One upright shaft on a mower drives two hydraulic pumps by separate belts. Design the pulley on that shaft. Heights are in mm above the shaft's shoulder.

- The shaft is 25 in diameter and ends at 48, with a threaded hole in its end. Its shoulder is 36 across. Its key is 8 x 7 x 32, centred at 25.
- The belts are section XPA, centred at 16 and 34. The pumps have pulleys of 125 pitch diameter and must turn at shaft speed.
- The shaft turns at 3600 rpm, and the pumps take up to 20 N m each.
- Four bolt heads stand under the pulley, 59 from the axis, with their tops at 4.2.
- Dusty air, and belts that run all day.
- 40 a year.

Equal speed fixes the pitch diameter at 125 mm, so the rim is 130.6 mm across and overhangs the bolt heads. I let a 37 mm hub reach down to the shoulder and start the rim 6 mm higher, which clears the heads by 1.8 mm.

Aluminium keeps weight off the end of the shaft. The key sees 40 N m / 12.5 mm = 3200 N on 24 x 3 mm, or 44 MPa, which 6061-T6 bears easily. Its weak point is belt wear, which is to be tested.

Bore and both 38 degree grooves are turned in one chucking, so the belts run true, and the keyway is broached. The pulley is 50 mm long, 2 mm more than the shaft's end, so a washer and screw clamp it against the shoulder.

The part in CadQuery (millimetres):

```python
"""Counter pulley."""

import math
import cadquery as cq

KEY = (8, 7, 4)  # DIN 6885: width, height, depth in the shaft
BELT = (12.7, 10, 2.8, 14)  # ISO 4183: top width, height, pitch line below the top, groove depth
GROOVE_ANGLE = 38  # ISO 4183 for these sections on pulleys over 118; a belt narrows to it as it bends
BELT_FLANK = math.tan(math.radians(GROOVE_ANGLE / 2))
SHAFT_D = 25
PUMP_PITCH = 125
PULLEY_L, GROOVES = 50, (16, 34)  # a small pulley's hub, and its grooves from the hub's underside
PULLEY_NOSE = 37
PULLEY_RIM = 10
CHAMFER = 0.5


def keyway_depth(d):
    return d / 2 - KEY[2] + KEY[1] + 0.3


def groove(pitch, z):
    """A V-groove as corners of a half section, from below."""
    top, _, above, deep = BELT
    rim, floor = pitch / 2 + above, top / 2 - deep * BELT_FLANK
    return [(rim, z - top / 2), (rim - deep, z - floor), (rim - deep, z + floor), (rim, z + top / 2)]


def pulley_rim(pitch, grooves):
    """The grooved rim, as corners of a half section from below."""
    rim = pitch / 2 + BELT[2]
    low, high = grooves[0] - PULLEY_RIM, grooves[-1] + PULLEY_RIM
    return [
        (rim - CHAMFER, low),
        (rim, low + CHAMFER),
        *[p for z in grooves for p in groove(pitch, z)],
        (rim, high - CHAMFER),
        (rim - CHAMFER, high),
    ]


def pulley(pitch, bore, grooves, hub=PULLEY_NOSE):
    """A grooved pulley with a keyway through its bore; z = 0 is the hub's underside, which stands on the shaft's shoulder."""
    rim = pulley_rim(pitch, grooves)
    profile = [
        (bore / 2, 0),
        (hub / 2, 0),
        (hub / 2, rim[0][1]),
        *rim,
        (hub / 2, rim[-1][1]),
        (hub / 2, PULLEY_L),
        (bore / 2, PULLEY_L),
    ]
    keyway = cq.Workplane("XY").box(keyway_depth(bore), KEY[0], PULLEY_L, centered=(False, True, False))
    return (
        cq.Workplane("XZ")
        .polyline(profile)
        .close()
        .revolve(360, (0, 0, 0), (0, 1, 0))
        .faces("<Z or >Z")
        .edges()
        .chamfer(CHAMFER)
        .cut(keyway)
    )


result = pulley(PUMP_PITCH, SHAFT_D, GROOVES)
```
